A milled drive housing on a linear axis has open screw and dowel holes in its front. It needs a clean, removable cover that also keeps dirt out. Datum: cylinder bore axis and mid-length; y back, z up; mm.

- Housing: 217.3 long, front at y = −77.3, z from 18.5 to 97.3, front edges of 2 radius.
- End plates at both ends: front at y = −80, z from 16 to 100, corners of 4 radius. The cover should lie flush with them.
- Slide: front face at y = −40.5, beside the cover's top edge.
- Housing threads below: M4 at y = −68.5, x = ±90. Two more at x = −4 and 6 hold a magnet carrier through the cover.
- The barrel reaches forward to y = −51 below the housing.
- It moves at 3 m/s and carries only the carrier's clamping load.
- 400 a year.

The cover is one C-shaped section along its whole length, so it is an extrusion in 6063-T6, sawn, drilled in a jig and anodised.

The end plates set the outside and the housing the inside, which leaves a 2.5 mm wall. The cover seats on the housing's underside and stands 0.2 mm clear at the front and top, so at nominal size it slides on without binding. The 79 mm opening of an extrusion can come out about 0.5 mm under size, though; such a cover is 0.3 mm tight and has to be sprung over the housing, which takes about 130 N at the edge of the short lower lip. A length of 216.7 mm leaves a 0.3 mm seam at each end plate. The top edge stops the same distance from the slide.

The lower lip reaches back to y = −57. That is far enough for the screws at y = −68.5 and stays about 6 mm off the barrel. Four 4.5 mm holes in this lip serve the two cover screws and the two for the magnet carrier. The front is left without holes.

The model, in build123d:

```python
"""Cover of the drive housing; z = 0 lies 56 below the bore axis."""

from build123d import *

BORE = 63
CLEAR = {2: 2.4, 3: 3.4, 4: 4.5, 6: 6.6, 8: 9}  # ISO 273 medium
BARREL_TOP = 105
GUIDE_Y = 12.5
SLIDE_W = 106
SLIDE_FRONT = GUIDE_Y - SLIDE_W / 2
DRIVER_L, DRIVER_FRONT, DRIVER_BOTTOM, DRIVER_TOP, DRIVER_R = 230, -80, 72, 156, 4
STOP_T, COVER_T, COVER_LIP_Y, SEAM = 6.35, 2.5, -57, 0.3
CORE_L = DRIVER_L - 2 * STOP_T
UNDER_Y = -68.5
COVER_SCREWS = (-90, 90)
HOLDER_SCREWS = (-4, 6)


def span(u0, u1, v0, v1, radius=0):
    """A rectangle between two pairs of limits."""
    with BuildSketch() as sketch:
        with Locations(((u0 + u1) / 2, (v0 + v1) / 2)):
            if radius:
                RectangleRounded(abs(u1 - u0), abs(v1 - v0), radius)
            else:
                Rectangle(abs(u1 - u0), abs(v1 - v0))
    return sketch.sketch


def corners(sketch):
    """The vertices at which an outline has a kink."""
    kinks = []
    for vertex in sketch.vertices():
        ways = [e.tangent_at(k) for e in sketch.edges() for k in (0, 1) if (e @ k - Vector(vertex)).length < 1e-4]
        if abs(ways[0].dot(ways[1])) < 0.999:
            kinks.append(vertex)
    return kinks


def cover_section():
    with BuildSketch() as section:
        add(span(DRIVER_FRONT, 0, DRIVER_BOTTOM, DRIVER_TOP, DRIVER_R))
        add(span(DRIVER_FRONT + COVER_T, BORE, DRIVER_BOTTOM + COVER_T, DRIVER_TOP - COVER_T, DRIVER_R - COVER_T), mode=Mode.SUBTRACT)
        add(span(SLIDE_FRONT - SEAM, BORE, 0, 2 * DRIVER_TOP), mode=Mode.SUBTRACT)
        add(span(COVER_LIP_Y, BORE, 0, BARREL_TOP), mode=Mode.SUBTRACT)
        fillet(corners(section), 0.6)
    return section.sketch


with BuildPart() as cover:
    with BuildSketch(Plane.YZ):
        add(cover_section())
    extrude(amount=CORE_L / 2 - SEAM, both=True)
    with Locations(*((x, UNDER_Y, DRIVER_BOTTOM) for x in COVER_SCREWS + HOLDER_SCREWS)):
        Hole(CLEAR[4] / 2, 2 * COVER_T)

result = cover.part
```
